A half-round shelf on a serving robot needs an edge that keeps goods from sliding off and stiffens the shelf where visitors lean on it. The shelf is a 3 mm PVC deck of 165 mm radius, cut off straight along its diameter. Two brackets carry it, with webs 170 mm apart; they stop 125 mm forward of the straight edge, and their tips hang 14 mm below the deck's underside, where fingers should not meet them. The worst load is 100 N at the middle of the front edge. Goods are lifted in from the front by hand. Indoor; five a year.

A deep, thin band does all three jobs. It is 3 mm ABS, laser cut as a straight strip, then rolled hot to a 168 mm outer radius and solvent-welded to the deck's edge.

The band is 30 mm high. It stands 10 mm above the deck, enough to stop a sliding tub and low enough to lift goods over, and reaches 17 mm below the underside, past the bracket tips. If it alone carried the 100 N over the 170 mm between the webs, it would see 100 × 170 / 4 / 450 = 9.4 MPa.

It sweeps 184°, so each end runs about 6 mm past the deck's sharp corner and covers it. A fine upright line, 0.6 mm wide and 0.3 mm deep, is scored 4° right of the front before rolling.

CAD program (CadQuery, mm):

```python
"""Top rim. Its lower edge is z = 0, 17 below the deck's underside; the deck's straight edge is y = 0, and the front is -y."""

import math

import cadquery as cq

SHELF_D = 336
RIM_T = 3
RIM_H = 30
RIM_SWEEP = 184
RIM_SEAM, RIM_SEAM_TURN = (0.6, 0.3), (21, 4)  # the seam on the middle and the top rim, scored: width, depth; degrees right of the front


def band(radius, t, sweep):
    """The section of a rolled strip, even about -y."""
    inner = radius - t
    x, y = math.sin(math.radians(sweep / 2)), -math.cos(math.radians(sweep / 2))
    return (
        cq.Workplane("XY")
        .moveTo(-radius * x, radius * y)
        .threePointArc((0, -radius), (radius * x, radius * y))
        .lineTo(inner * x, inner * y)
        .threePointArc((0, -inner), (-inner * x, inner * y))
        .close()
    )


seam = (
    cq.Workplane("XY")
    .box(RIM_SEAM[0], 2 * RIM_SEAM[1], RIM_H, centered=(True, True, False))
    .translate((0, -SHELF_D / 2, 0))
    .rotate((0, 0, 0), (0, 0, 1), RIM_SEAM_TURN[1])
)

result = band(SHELF_D / 2, RIM_T, RIM_SWEEP).extrude(RIM_H).cut(seam)
```
